Inside a robot's nodding head one skeleton joins everything to the tilt pin, whose middle is the datum. It runs on two flanged bushes, 7 mm outside, beside a 12 mm wide knuckle; carries a 40 × 20 mm servo with its shaft 14 ahead and 48 up, whose crank turns 2 to the robot's right of the middle; holds a balance spring's hook 46 ahead and 30 up; and takes a 36 × 26 USB board on its left. The screen's bezel fixes at 36 to each side, 14 up, 52 ahead, and at 24 to each side, 104 up, 66.5 ahead, and the head's underside at 20 to each side, 32 ahead and behind, 3 below. A 50 N knock may land on the screen's top edge; the yearly need is 100.

So many fixings at odd heights would take a stack of brackets in sheet metal. One nylon print joins them, and at 100 a year needs no tool.

Two cheeks, 4 mm thick, stand 14.2 mm apart, which leaves room for the bushes' 1 mm flanges and the knuckle. The bush seats are printed small and reamed in line to 6.95 mm, because powder printing alone wouldn't align them. The right cheek grows into the servo's cradle, the left one into three posts for the board.

The bezel gets a ribbed bar at its foot and another at its top on two struts. If the whole 50 N lands on the upper bar, it acts 46 mm above the struts' knee; two sections of 4 × 15 mm then see about 8 MPa, which nylon carries easily.

The spring's bar is 4 mm thick in the middle and thicker towards the cheeks, so the hook settles in the centre.

CAD program (build123d, mm):

```python
"""Head frame. Two cheeks for the bushes, which rise to the tilt servo's cradle and the USB hub; a bar for the spring.
The bezel has a ribbed bar at its foot, and one at its top on two struts."""

from build123d import *

BUSH_GRIP = 0.05  # the tilt bushes are this much tight in their reamed seats
CLEAR = {2: 2.4, 3: 3.4, 4: 4.5, 5: 5.5}
PILOT = {2.2: 1.7, 2.9: 2.3}
SERVO = (40.4, 20, 36.7)
SERVO_AXIS = 10.1
SERVO_EAR = 2.5
SERVO_HORN = 16.6
SERVO_HOLES = [(x, y) for x in (-34.85, 14.65) for y in (-5, 5)]
KNUCKLE_W = 12
TAIL_T = 4
BUSH_D = 7
CHEEK_X = 7.1
CHEEK_T = 4
TILT_SERVO = (-14, 48)
SPRING_BAR = (-46, 30)
SPRING_BAR_D = 4
BEZEL_BOSS = (36, 14)
FRAME_FRONT = -52
BAR_T = 3
BEZEL_LUG, LUG, LUG_Y, STRUT_KNEE = (24, 103.7), (8, 5, 9), -66.5, (-60, -45, 58)  # the face's upper fixing, above the screen; a strut's front, back and z
FRAME_FEET, FRAME_Z = [(20, -32), (20, 32)], -3
USB_HUB, USB_HUB_AT, USB_HUB_HOLES, USB_HUB_LIFT = (36, 26), (-30, 44), [(14, 9), (14, -9), (-5, -9)], 3
UP, DOWN = (Align.CENTER, Align.CENTER, Align.MIN), (Align.CENTER, Align.CENTER, Align.MAX)
X = Vector(1, 0, 0)
Y = Vector(0, 1, 0)
SIDES = (1, -1)


def both(points):
    """The points and their mirror images across x = 0."""
    return [(side * x, *rest) for side in SIDES for x, *rest in points]


def symmetric(half):
    """A closed outline from its right half."""
    return half + [(-x, y) for x, y in half[::-1] if x]


def at(origin, axis, x_dir=None):
    return Plane(origin, x_dir=x_dir, z_dir=axis).location


def rear(x, y, z):
    """A place on a face that looks backward."""
    return at((x, y, z), Y, -X)


TAIL_FACE = TAIL_T - KNUCKLE_W / 2  # the tail's and the crank's faces lie in one plane
TILT_SERVO_PLACE = at((TAIL_FACE - SERVO_HORN, *TILT_SERVO), X, Y)
USB_HUB_PLACE = at((CHEEK_X + CHEEK_T + USB_HUB_LIFT, *USB_HUB_AT), X, Y)

ears = TAIL_FACE - SERVO_HORN + SERVO_EAR
middle = TILT_SERVO[0] + SERVO_AXIS - SERVO[0] / 2
(knee_front, knee_back, knee), crown, rib = STRUT_KNEE, BEZEL_LUG[1] + LUG[1] / 2, BEZEL_LUG[1] - 6
with BuildPart() as frame:
    for side in SIDES:
        with BuildSketch(Plane.YZ.offset(side * CHEEK_X)):
            Polygon((FRAME_FRONT + 2, 4), (FRAME_FEET[0][1] - 6, FRAME_Z), (FRAME_FEET[1][1] + 4, FRAME_Z), (FRAME_FEET[1][1] + 4, 7), (-10, 7), (FRAME_FRONT + 2, 20), align=None)
            Circle(BUSH_D)
            back, top = (4, TILT_SERVO[1] - 12) if side < 0 else (-9, USB_HUB_AT[1] + USB_HUB[1] / 2)
            Polygon((FRAME_FRONT + 2, 18), (-10, 6), (back, 6), (back, top), (FRAME_FRONT + 2, top), align=None)
            Polygon((FRAME_FRONT, BEZEL_BOSS[1]), (knee_back, BEZEL_BOSS[1]), (knee_back, knee), (LUG_Y + 11, rib), (LUG_Y + BAR_T, crown), (LUG_Y, crown), (LUG_Y, rib), (knee_front, knee), align=None)  # strut
        extrude(amount=side * CHEEK_T)
        with BuildSketch(Plane.XY.offset(FRAME_Z)):
            with Locations(*[(side * x, y) for x, y in FRAME_FEET]):
                Circle(4)
                with Locations((side * (CHEEK_X + 1 - FRAME_FEET[0][0]) / 2, 0)):
                    Rectangle(FRAME_FEET[0][0] - CHEEK_X - 1, 8)
        extrude(amount=9)
    with BuildSketch(Plane(rear(0, FRAME_FRONT, BEZEL_BOSS[1]))):
        SlotCenterToCenter(2 * BEZEL_BOSS[0], 12)
        with GridLocations(2 * BEZEL_BOSS[0], 0, 2, 1):
            Circle(CLEAR[3] / 2, mode=Mode.SUBTRACT)
    extrude(amount=BAR_T)
    with BuildSketch(Plane.XY.offset(BEZEL_BOSS[1])):
        Polygon(*symmetric([(BEZEL_BOSS[0] - 4, FRAME_FRONT), (BEZEL_BOSS[0] - 4, FRAME_FRONT + BAR_T + 2), (CHEEK_X + CHEEK_T, FRAME_FRONT + 14)]), align=None)
    extrude(amount=BAR_T / 2, both=True)
    with BuildSketch(Plane(rear(0, LUG_Y, BEZEL_LUG[1]))):
        with Locations((0, (rib + crown) / 2 - BEZEL_LUG[1])):
            RectangleRounded(2 * BEZEL_LUG[0] + LUG[0], crown - rib, 1.5)
        with GridLocations(2 * BEZEL_LUG[0], 0, 2, 1):
            Circle(CLEAR[2] / 2, mode=Mode.SUBTRACT)
    extrude(amount=BAR_T)
    with BuildSketch(Plane.XY.offset(rib)):
        Polygon(*symmetric([(BEZEL_LUG[0] + 2, LUG_Y), (BEZEL_LUG[0] + 2, LUG_Y + BAR_T + 1), (CHEEK_X + CHEEK_T, LUG_Y + 11)]), align=None)
    extrude(amount=BAR_T)
    with Locations(rear(0, FRAME_FRONT, BEZEL_BOSS[1])):
        Box(2 * (CHEEK_X + CHEEK_T), 12, 14, align=UP)  # ties the cheeks together
    with Locations(*[at((0, *SPRING_BAR), X * side) for side in SIDES]):
        Cone(SPRING_BAR_D / 2, SPRING_BAR_D / 2 + 1, CHEEK_X + 1, align=UP)  # the hook settles in the waist
    with Locations(*[USB_HUB_PLACE * Pos(*hole) for hole in USB_HUB_HOLES]):
        Cylinder(2.6, USB_HUB_LIFT, align=DOWN)
        Cylinder(PILOT[2.2] / 2, USB_HUB_LIFT + CHEEK_T, align=DOWN, mode=Mode.SUBTRACT)
    with BuildSketch(Plane.YZ.offset(ears)):
        with Locations((middle, TILT_SERVO[1] - 3)):
            RectangleRounded(58, 26, 2)
        with Locations((middle, TILT_SERVO[1] + 1)):
            Rectangle(SERVO[0] + 0.6, SERVO[1] + 2.6, mode=Mode.SUBTRACT)
    extrude(amount=-ears - CHEEK_X)
    with Locations(*[TILT_SERVO_PLACE * Pos(x, y) for x, y in SERVO_HOLES]):
        Cylinder(PILOT[2.9] / 2, 30, mode=Mode.SUBTRACT)
    with Locations(*[(x, y, FRAME_Z) for x, y in both(FRAME_FEET)]):
        Cylinder(PILOT[2.9] / 2, 9, align=UP, mode=Mode.SUBTRACT)
    Cylinder((BUSH_D - BUSH_GRIP) / 2, 40, rotation=(0, 90, 0), mode=Mode.SUBTRACT)

result = frame.part
```
